Close the open ends of a cabinet's push handle.

- Tube: steel, 31.75 mm outside diameter, 1.6 mm wall, so a bore of 28.55 mm, sawn square. The bore varies a little from batch to batch.
- The cap may stand no more than 5 mm beyond the tube's end.
- It goes in by hand or with a mallet, with no other fixing, and must stay in when a palm rubs over it or the handle is knocked.
- It covers the tube's sawn edge, and no hard or sharp edge may face the user.
- Workshop air, oil and hand sweat.
- 6,000 a year.

A soft cap can be oversize and still go in, which deals with a bore that varies. I mould it in TPE, with a head and a hollow spigot.

The head matches the tube's 31.75 mm, so it covers the sawn edge. It is 3 mm thick with a 1 mm radius at the rim. The spigot is 15 mm long and carries two barbs of 29.25 mm diameter, 0.7 mm over the bore. Each barb has a long slope toward the tip and a steep face toward the head, so it goes in more easily than it comes out. The tip narrows to 27.5 mm and finds the bore by itself.

Hollowing the spigot lets it squeeze. Its wall is 2 mm at the head and thins to 1.2 mm at the tip, which gives the core and the cavity their draft. The barbs are undercuts of less than 0.5 mm, and in this soft material they can be stripped from a plain mould without side slides.

CAD program (OpenSCAD, mm):

```openscad
// Tube cap.

$fn = 96;

TUBE_D = 31.75;
TUBE_T = 1.6;
CAP_T = 3;
CAP_WALL = 2;
CAP_L = 15;
CAP_TIGHT = 0.7;
CAP_BARBS = [1, 7];
DRAFT_ANGLE = 1;
RIM_R = 1;
FLOOR_R = 0.6;

seat = TUBE_D / 2 - TUBE_T;
bore = seat - CAP_WALL;
crest = seat + CAP_TIGHT / 2;
draft = CAP_L * tan(DRAFT_ANGLE);
barbs = [
    for (z = CAP_BARBS)
        each [[seat - 0.1, z], [crest, z + 0.5], [crest, z + 3]]
];

function arc(centre, r, from, to, steps = $fn / 4) = [
    for (i = [0:steps])
        let (a = from + (to - from) * i / steps)
            centre + r * [cos(a), sin(a)]
];

// section: x out from the cap's axis, y from the tube's end into the tube
module section() {
    polygon([
        [0, -CAP_T],
        each arc([TUBE_D / 2 - RIM_R, RIM_R - CAP_T], RIM_R, -90, 0),
        [TUBE_D / 2, 0],
        [seat, 0],
        each barbs,
        [seat - 2 * draft, CAP_L],
        [bore + draft, CAP_L],
        // inner corner at the floor of the bore
        each arc(
            [bore - FLOOR_R * tan(45 - DRAFT_ANGLE / 2), FLOOR_R],
            FLOOR_R, -DRAFT_ANGLE, -90
        ),
        [0, 0]
    ]);
}

rotate_extrude()
    section();
```
